A hinged surface on the right wing steers a model jet in pitch and roll. Datum: hinge axis and the nacelle's side face, at the inboard end.

- Space along the hinge: 127 mm between nacelle and wing tip, both fixed. The trailing edge must line up 46 mm behind the hinge.
- Hinge: a fixed 1.5 mm steel wire through the full length, pushed in from outboard.
- The wing's rear face is 5.8 mm ahead of the axis inboard and 3.3 mm outboard.
- Travel: 30° up, 25° down, without touching the wing.
- Control horn: a 2 mm plate 32 mm outboard, with two teeth, each 7 mm long, between 4 and 21 mm behind the hinge. It enters from below, and its teeth end 1 mm above the hinge axis.
- Air load at 35 m/s: 5 N, 15 mm behind the hinge.
- Slack at the hinge should be as small as practical.

The build rate is 100 aircraft a year, with one of these on each.

The hinge moment is 5 N x 15 mm = 75 N·mm, and all of it leaves through the horn. I put solid stock from skin to skin round the horn's two pockets, and a diagonal web from there toward the trailing edge. A second diagonal stiffens the outer end.

The rest is a 0.4 mm PLA shell, printed standing on its inboard end. The nose is round about the hinge axis, with a radius of 5.0 mm falling to 2.5 mm, so its gap to the wing stays the same at every angle. That gap is about 0.8 mm at the ends but only 0.4 mm at mid-length, where the nose bulges toward the wing's straight rear face; it still clears. Each end stands 0.5 mm clear of its neighbour.

A close bore over 126 mm would be hard to print straight and would bind on the wire. Only a 6 mm land at each end is drilled to 1.55 mm, leaving 0.05 mm of play. Between them a 1.9 mm guide leads the wire from one land to the other.

The part in FreeCAD (millimetres):

```python
"""Right elevon, in the aircraft's coordinates: X to the right wing tip, Y to the nose, Z up. The hinge axis lies at Y = 58, Z = 0, and the nacelle's side face at X = 126."""

import math
import FreeCAD as App
import Part
from FreeCAD import Vector

EDGE = 0.4  # half the thickness of leading and trailing edges
RUN_OUT = 120  # length over which the wing thins toward its trailing edge
LINES = [  # y, half span, half thickness of the wing, crown, keel, half width of the spine
    (-105, 280, 14, 1.5, 1.2, 2),
    (-80, 280, 14, 6, 4, 10),
    (-50, 280, 14, 10.5, 7.5, 17),
    (-16, 280, 14, 14.5, 11, 23),
    (10, 280, 14, 17, 13, 25),
    (60, 277, 14, 21, 17, 27),
    (100, 267, 14, 23.5, 19, 29),
    (130, 253, 14, 25, 20.5, 30),
    (160, 233, 14, 26, 22, 31),
    (205, 200, 13.5, 27.5, 23, 32),
    (250, 166, 13, 29, 24, 33),
    (300, 129, 13.5, 31, 25.5, 34),
    (335, 104, 14.5, 34, 27, 35),
    (370, 83, 16, 37, 29, 35),
    (405, 66, 17, 39.5, 30.5, 35),
    (445, 53, 18, 39.5, 31.5, 34),
    (495, 40, 17.5, 35, 31.5, 31),
    (540, 30, 15.5, 27, 28.5, 25),
    (575, 22, 12, 18.5, 20, 18.5),
    (605, 12.5, 7, 10, 10.5, 10.5),
    (630, 2.5, 1.4, 2, 1.9, 2),
]
Y_TRAIL = 12
Y_TAIL = -16
X_ROOT, X_WING, X_TIP = 58, 126, 253
SKIN = 0.4
WEB = 0.4
FRAME = 0.8
GLUE = 0.1
TALL = 120  # reach of a cut that goes right through
Y_HINGE, HINGE_GAP = 58, 0.5
HINGE_D = 1.5
HINGE_BORE = 1.9
HINGE_LAND, LINK_PLAY = 6, 0.05  # the elevon turns on a drilled land at each end; the wire's play in it
HORN_T = 2
HORN_TANG = (37, 54)
HORN_NOTCH = 3
X_SERVO = 131
X_ARM = X_SERVO + 26.8
ROD_OFFSET = 3.4
X_ROD = X_ARM + ROD_OFFSET
STOPPER_SHOULDER = 2
STOPPER_PLAY = 0.2
X_HORN = X_ROD - STOPPER_SHOULDER - STOPPER_PLAY - HORN_T / 2


def fair(rows, y):
    """The columns of a table at y, on curves that pass through its rows and never overshoot them."""
    k = min(max(sum(r[0] <= y for r in rows) - 1, 0), len(rows) - 2)
    step = rows[k + 1][0] - rows[k][0]
    t = (y - rows[k][0]) / step

    def slope(i, c):
        p, q = ((rows[j + 1][c] - rows[j][c]) / (rows[j + 1][0] - rows[j][0]) for j in (max(i - 1, 0), min(i, len(rows) - 2)))
        return 2 * p * q / (p + q) if p * q > 0 else 0

    return [(1 + 2 * t) * (1 - t) ** 2 * rows[k][c] + t * t * (3 - 2 * t) * rows[k + 1][c] + step * t * (1 - t) * ((1 - t) * slope(k, c) - t * slope(k + 1, c)) for c in range(1, len(rows[0]))]


def lines(y):
    return fair(LINES, y)


def height(x, y, side=1):
    """How far the upper (1) or lower (-1) skin stands from the chord plane: an elliptic wing section, and the spine blended into it."""
    span, thick, crown, keel, spine = lines(y)

    def wing(x):
        t = min(max((x - X_ROOT) / (X_WING - X_ROOT), 0), 1)
        trail = Y_TAIL + (Y_TRAIL - Y_TAIL) * t * t * (3 - 2 * t)
        return EDGE + thick * math.tanh(max(y - trail, 0) / RUN_OUT) * math.sqrt(max(1 - (x / span) ** 2, 0))

    return wing(abs(x)) + ((crown if side > 0 else keel) - wing(0)) * max(1 - abs(x / spine) ** 3, 0) ** 2


def block(x0, x1, y0, y1, z0, z1):
    return Part.makeBox(x1 - x0, y1 - y0, z1 - z0, Vector(x0, y0, z0))


def rod(d, at, along, length):
    return Part.makeCylinder(d / 2, length, at, along)


def web(a, b, thick=WEB):
    """An upright web from a to b in plan."""
    a, b = Vector(*a), Vector(*b)
    way = b - a
    wall = block(0, way.Length, -thick / 2, thick / 2, -TALL / 2, TALL / 2)
    return wall.rotated(Vector(0, 0, 0), Vector(0, 0, 1), math.degrees(math.atan2(way.y, way.x))).translated(a)


RIGHT = Vector(1, 0, 0)


def gabled_post(x0, x1, y0, y1):
    """Stock from skin to skin; it grows out of both skins, so that it prints without support."""
    points = [(x0, 0), (x0 - 8, -7), (x1, -7), (x1, 7), (x0 - 8, 7), (x0, 0)]
    profile = Part.Face(Part.makePolygon([Vector(x, y0, z) for x, z in points]))
    return profile.extrude(Vector(0, y1 - y0, 0))


def elevon_body(x0, x1, wall=0.0):
    """A round nose about the hinge and a wedge behind it."""
    sections = []
    for x in (x0, (x0 + x1) / 2, x1):
        radius, chord = height(x, Y_HINGE), Y_HINGE - Y_TRAIL
        wedge = math.asin((radius - EDGE) / chord)
        trail = Y_TRAIL + wall * chord / (radius - EDGE)
        y, z = Y_HINGE - (radius - wall) * math.sin(wedge), (radius - wall) * math.cos(wedge)
        top, bottom = Vector(x, y, z), Vector(x, y, -z)
        nose = Part.Arc(top, Vector(x, Y_HINGE + radius - wall, 0), bottom).toShape()
        tail = Part.makePolygon([bottom, Vector(x, trail, -EDGE), Vector(x, trail, EDGE), top])
        sections.append(Part.Wire([nose] + tail.Edges))
    return Part.makeLoft(sections, True, False, False, 8)


ELEVON_X = (X_WING + HINGE_GAP, X_TIP - HINGE_GAP)


def hinge_bore():
    """A land at each end, and between them a wider guide that leads the wire from one to the other."""
    (x0, x1), land, guide = ELEVON_X, (HINGE_D + LINK_PLAY) / 2, HINGE_BORE / 2
    points = [(X_WING, 0), (X_TIP, 0), (X_TIP, land), (x1 - HINGE_LAND, land), (x1 - HINGE_LAND - 1, guide), (x0 + HINGE_LAND + 1, guide), (x0 + HINGE_LAND, land), (X_WING, land), (X_WING, 0)]
    profile = Part.Face(Part.makePolygon([Vector(x, Y_HINGE + r, 0) for x, r in points]))
    return profile.revolve(Vector(0, Y_HINGE, 0), RIGHT, 360)


def make_right_elevon():
    x0, x1 = ELEVON_X
    y0, y1 = HORN_TANG
    hinge = Vector(X_WING, Y_HINGE, 0)

    inside = elevon_body(x0 + FRAME, x1, SKIN)
    inside = inside.cut(gabled_post(x1 - FRAME, X_TIP, Y_TRAIL, Y_HINGE + 8))  # end rib
    # the tube's seam faces forward, into the web
    inside = inside.cut(rod(HINGE_BORE + 2 * SKIN + 0.1, hinge, RIGHT, X_TIP - X_WING).rotated(hinge, RIGHT, -90))
    inside = inside.cut(block(X_WING, X_TIP, Y_HINGE, Y_HINGE + 8, -WEB / 2, WEB / 2))
    inside = inside.cut(gabled_post(X_HORN - HORN_T, X_HORN + HORN_T, y0 - 1, y1 + 1))  # stock for the horn
    for x, way in ((X_HORN, 1), (X_TIP - 4, -1)):
        inside = inside.cut(web((x, y1 - 1, 0), (x + way * 36, y1 - 37, 0)))

    elevon = elevon_body(x0, x1).cut(inside)
    elevon = elevon.cut(hinge_bore())
    tooth = (y1 - y0 - HORN_NOTCH) / 2
    half = HORN_T / 2 + GLUE
    for y in (y0, y1 - tooth):
        elevon = elevon.cut(block(X_HORN - half, X_HORN + half, y - GLUE, y + tooth + GLUE, 1 - TALL, 1))  # pockets for the horn's two teeth
    return elevon.cut(rod(3, Vector(X_WING, y1 - 6, 0), RIGHT, 2))  # vent


result = make_right_elevon()
Part.show(result)
```
